The front half of a mower rolls against its rear half on this shaft. It is fixed to the front half, and the harness between the halves runs through it. Datum: the front housing's seat, x = 0, with x running rearward along the axis.

- Front housing: flat plastic seat up to 57 mm across; 28.3 mm centring hole; O-ring 28 × 2 in the seat; four M5 screws from the far side on a 44 mm circle.
- Two plastic bushes, bore 32.14 mm, at x 8.1 to 17.1 and 62.6 to 71.6, with an O-ring 31.5 × 2.5 between them.
- Locknut M30 × 1.5, 9 mm thick, seated at x 72.
- Clear way for the harness: at least 20 mm.
- Motion: ±12°, slow and constant.
- Worst load: 26 Nm of bending at the front bush.
- Wet, gritty surroundings.

The journal must stay smooth in the wet or it will wear the bushes and the O-ring. Stainless 303 does that and turns freely, and every surface but the screw holes is round, so it is a lathe part.

The journal is 31.9 mm, which leaves 0.24 mm in the bushes. With a 22 mm bore its section modulus is 2,466 mm³, so 26 Nm gives 11 MPa. The harness sets the size, not strength.

The flange is 56 mm across and 8 mm thick, tapped right through for the M5 screws. A 3 mm lip, 28 mm across, centres it in the housing. The journal ends in a shoulder at x 72. The nut locks against that and not against the bushes, which keep 0.5 mm of end play. A relief of 27.6 mm lets the thread run out. Both mouths of the bore are chamfered for the cables.

The model, in CadQuery:

```python
"""Pivot. z = 0 on the face that is screwed to the front housing; z is the brief's x."""

import cadquery as cq

PIVOT_FLANGE, PIVOT_PLATE, PIVOT_D, PIVOT_BORE, PIVOT_SPIGOT, PIVOT_JOURNAL, PIVOT_END = 56, 8, 31.9, 22, 28, 72, 82

PIVOT_THREAD, PIVOT_RELIEF, PIVOT_RELIEF_D, PIVOT_LIP = 30, 2.5, 27.6, 3  # M30x1.5 for a KMK 6 locknut
PIVOT_SHANK = [(PIVOT_THREAD / 2 - 1, PIVOT_END), (PIVOT_THREAD / 2, PIVOT_END - 1),
               (PIVOT_THREAD / 2, PIVOT_JOURNAL + PIVOT_RELIEF), (PIVOT_RELIEF_D / 2, PIVOT_JOURNAL + PIVOT_RELIEF),
               (PIVOT_RELIEF_D / 2, PIVOT_JOURNAL),
               (PIVOT_D / 2 - 0.5, PIVOT_JOURNAL), (PIVOT_D / 2, PIVOT_JOURNAL - 0.5),
               (PIVOT_D / 2, PIVOT_PLATE), (PIVOT_FLANGE / 2 - 0.5, PIVOT_PLATE), (PIVOT_FLANGE / 2, PIVOT_PLATE - 0.5)]
PIVOT_FACE = [(PIVOT_SPIGOT / 2 - 0.5, -PIVOT_LIP), (PIVOT_SPIGOT / 2, 0.5 - PIVOT_LIP),
              (PIVOT_SPIGOT / 2, 0), (PIVOT_FLANGE / 2 - 0.5, 0), (PIVOT_FLANGE / 2, 0.5)]

bore = PIVOT_BORE / 2
inside = [(bore + 1, -PIVOT_LIP), (bore, 1 - PIVOT_LIP), (bore, PIVOT_END - 1), (bore + 1, PIVOT_END)]

pivot = (
    cq.Workplane("XZ")
    .polyline(PIVOT_SHANK + PIVOT_FACE[::-1] + inside)
    .close()
    .revolve(360, (0, 0, 0), (0, 1, 0))
)
screws = cq.Workplane("XY").polarArray(22, 45, 360, 4).circle(5 / 2).extrude(PIVOT_PLATE)

result = pivot.cut(screws)
```
